- Back shell of a toy robot's battery box, which is also its waist.
- Datum: middle of the joint with the front shell; y up, z forward. Outline 31.8 × 63.8 mm.
- Front shell: posts 4.4 mm across at (0, ±28) end at z = -3.6; screws 2.2 × 6.5 mm from behind.
- Board: rear at z = -1.2. Plugs push it backward.
- Two pouch cells, 27 × 30 × 5.8 mm, stacked on 1 mm pads. No pin may reach them or their leads, which rise to a socket at (0, 15.5).
- Snap pins, 4.82 mm, catch 7 mm inside a face. Lower end: x = ±8, z = -5, -13, -21. Both sides: y = ±20, z = -9, -17.
- Top end carries bricks on studs: x = ±4, ±12, z = -5, -13, -21.
- Plates pass behind at z = -31.4.
- Lifting the robot hangs 2.5 N on four lower pins.
- 50,000 a year.

Cells and snap pins share this shell, so keeping them apart decides its inside. Two walls 1.4 mm thick close off a bay 31.9 mm long, which leaves the cells 0.95 mm at each end. The upper wall opens into a walled way, 10.4 mm wide, for the leads. Every pin hole ends outside these walls.

The shell is 25 mm deep: pads and cells take 13.6 mm, and the rest is for the back wall, leads, socket and board. Solid blocks behind the holes end 7 mm from the outer face, where the pins' barbs catch. A pin lets go at an estimated 16 N, so four hold 64 N against 2.5 N.

Studs or holes lie on all four sides, so I mould the shell in ABS with four slides. The slides let the outside stay square; only the inside has draft. The screws sink deep into 6.3 mm bosses, whose recessed ends also centre the front shell's posts. Four ribs end 0.1 mm behind the board and take the plugs' push.

The part in FreeCAD (millimetres):

```python
"""Box back."""

import math
import FreeCAD as App
import Part
from FreeCAD import Vector

U = 8  # pitch of studs and holes
PLAY = 0.1  # each side of a brick stands this far inside the grid
GRIP = 4.8  # the circle that walls and tubes leave for a stud
TIGHT = 0.06  # studs and axles are this much larger than their seats; the system needs moulds that hold these sizes to 0.02
STUD_D, STUD_H = GRIP + TIGHT, 1.6
LEAD = 0.3  # lead-in chamfer
DRAFT = 0.6
LEAN = math.tan(math.radians(DRAFT))
BEAM_W, BEAM_T = 7.4, U - 2 * PLAY
BORE_D, BORE_H = 6.2, 0.8  # counterbore of a pin hole
WAIST = 4.74
X, Y, Z = Vector(1, 0, 0), Vector(0, 1, 0), Vector(0, 0, 1)


def row(n):
    return [(i - (n - 1) / 2) * U for i in range(n)]


def size(n):
    return n * U - 2 * PLAY


def drafted(length, width, low, high, x=0, y=0, parting=None):
    """A rectangle raised from low to high, with draft away from the parting at one of its ends."""
    parting = low if parting is None else parting
    a, b = LEAN * (parting - low), LEAN * (high - parting)
    l, w = length / 2, width / 2
    body = Part.makeWedge(a - l, low, a - w, b - w, b - l, l - a, high, w - a, w - b, l - b)
    return body.rotated(Vector(), X, 90).translated(Vector(x, y, 0))


def turned(profile):
    """A profile of (radius, height) points turned about z."""
    points = [Vector(r, 0, z) for r, z in profile]
    return Part.Face(Part.makePolygon(points + points[:1])).revolve(Vector(), Z, 360)


def post(d, free, root):
    """A boss that is d across at its free end."""
    return Part.makeCone(d / 2 + LEAN * (free - root), d / 2, free - root, Vector(0, 0, root))


def stud():
    r, top = STUD_D / 2, STUD_D / 2 - LEAN * STUD_H
    return turned([(0, 0), (r, 0), (top, STUD_H - LEAD), (top - LEAD, STUD_H), (0, STUD_H)])


SCREW_D = 2.2
SCREW_HEAD = 4.2
CLEAR = 2.4
BOSS_D, SPIGOT, FLANGE = 6.3, (3.8, 1), 1.4


def screw_seat(flange, mouth):
    """Clearance hole and counterbore for a screw whose head bears at z = flange; it comes in from z = mouth."""
    length = 2 * FLANGE + 0.2
    hole = Part.makeCylinder(CLEAR / 2, length, Vector(0, 0, flange - length / 2))
    return post(SCREW_HEAD + 0.2, flange, mouth).fuse(hole)


BOX_W, BOX_L, BOX_FRONT, BOX_BACK, BOX_WALL = size(4), size(8), 7, 25, 1.3
BOX_Y = BOX_FRONT - 2 * U
BOARD_Z = -1.2
BAY_L = 31.9  # leaves the cells more than 0.5 of room at each end
BAY_WALL, BAY_TOP, LEAD_WAY = 1.4, -3, 10.4  # walls shut the cells and their leads off from the pin holes
BAY_Y = (BAY_L + BAY_WALL) / 2
BOARD_RESTS, REST = [(x, y) for x in (-13.6, 13.6) for y in (-BAY_Y, BAY_Y)], (2.6, BAY_WALL)  # ribs of both shells take the plugs' force
BOX_SCREWS, BOX_POST = [(0, -3.5 * U), (0, 3.5 * U)], -3.6
END_HOLES = [(x, z) for x in (-U, U) for z in (BOX_Y + U / 2, BOX_Y - U / 2, BOX_Y - 1.5 * U)]
SIDE_HOLES = [(y, z) for y in (-2.5 * U, 2.5 * U) for z in (BOX_Y, BOX_Y - U)]
CATCH_DEPTH = BEAM_T - BORE_H  # a pin's barb catches this far inside a face


def face_hole():
    """A pin hole from a face at z = 0 down to where the barb catches."""
    waist = WAIST / 2
    return turned([(0, 0.5), (BORE_D / 2, 0.5), (BORE_D / 2, -BORE_H), (waist + LEAN * 3, -BORE_H), (waist, -U / 2), (waist, -CATCH_DEPTH), (0, -CATCH_DEPTH)])


def box_holes():
    """Where the back shell's pin holes lie, z pointing out of the face."""
    ends = [App.Placement(Vector(x, -BOX_L / 2, z), App.Rotation(X, 90)) for x, z in END_HOLES]
    return ends + [App.Placement(Vector(side * BOX_W / 2, y, z), App.Rotation(Y, side * 90)) for side in (1, -1) for y, z in SIDE_HOLES]


floor = BOX_WALL - BOX_BACK
studs = [(x, BOX_L / 2, BOX_Y - y) for x in row(4) for y in row(4)[1:]]

shell = Part.makeBox(BOX_W, BOX_L, BOX_BACK, Vector(-BOX_W / 2, -BOX_L / 2, -BOX_BACK))  # its four sides are formed by slides
shell = shell.cut(drafted(BOX_W - 2 * BOX_WALL, BOX_L - 2 * BOX_WALL, floor, 0, parting=0))

ribs = []
for x in (-U, U):
    ribs.append(drafted(BEAM_W, CATCH_DEPTH - 0.6, floor, END_HOLES[0][1] + BEAM_W / 2, x, (CATCH_DEPTH - BOX_L) / 2 + 0.3))
for side in (1, -1):
    for y in (-2.5 * U, 2.5 * U):
        ribs.append(drafted(CATCH_DEPTH - 0.6, BEAM_W - 0.4, floor, SIDE_HOLES[0][1] + BEAM_W / 2, side * (BOX_W - CATCH_DEPTH - 0.6) / 2, y))

# the cells' bay: a wall at each end, and a walled way for the leads in the upper one
ribs.append(drafted(BOX_W - BOX_WALL, BAY_WALL, floor, BAY_TOP, y=-BAY_Y))
x, y, edge, end = LEAD_WAY / 2, BAY_Y - BAY_WALL / 2, (BOX_W - BOX_WALL) / 2, BOX_SCREWS[1][1] - BOSS_D / 2
outer, far = x + BAY_WALL, end + BAY_WALL
# the draft runs round the inside corners of the wall as a cone
height, half = BAY_TOP - floor, BAY_WALL / 2
elbow = Part.makeBox(half, half, height, Vector(-half, -half, floor))
elbow = elbow.cut(Part.makeCone(0, LEAN * height, height, Vector(0, 0, floor)))
corner = drafted(edge - x, BAY_WALL, floor, BAY_TOP, (x + edge) / 2, BAY_Y).multiFuse([
    drafted(BAY_WALL, far - y, floor, BAY_TOP, (x + outer) / 2, (y + far) / 2),
    drafted(outer + 1, BAY_WALL, floor, BAY_TOP, (outer - 1) / 2, (end + far) / 2),
    elbow.translated(Vector(outer, y + BAY_WALL, 0)),
    elbow.rotated(Vector(), Z, 180).translated(Vector(x, end, 0)),
]).removeSplitter()
ribs += [corner, corner.mirror(Vector(), X)]

ribs.append(drafted(2 * U, BOSS_D, floor, BOX_POST, y=BOX_SCREWS[0][1] - LEAD))  # ties the lower screw's boss to its neighbours
for x, y in BOARD_RESTS:
    ribs.append(drafted(*REST, floor, BOARD_Z - PLAY, x, y))
for x, y in BOX_SCREWS:
    # the seam of each boss lies inside the end wall
    boss = post(BOSS_D, BOX_POST + SPIGOT[1], floor).rotated(Vector(), Z, math.copysign(90, y))
    ribs.append(boss.translated(Vector(x, y, 0)))
shell = shell.multiFuse(ribs).removeSplitter()

for x, y in BOX_SCREWS:
    shell = shell.cut(screw_seat(BOX_POST - FLANGE, -BOX_BACK).translated(Vector(x, y, 0)))
    shell = shell.cut(Part.makeCylinder(SCREW_D + PLAY, SPIGOT[1], Vector(x, y, BOX_POST)))

hole = face_hole()
shell = shell.cut([hole.transformed(place.toMatrix()) for place in box_holes()])

knob = stud().rotated(Vector(), X, -90)
shell = shell.multiFuse([knob.translated(Vector(*p)) for p in studs])

result = shell.removeSplitter()
Part.show(result)
```
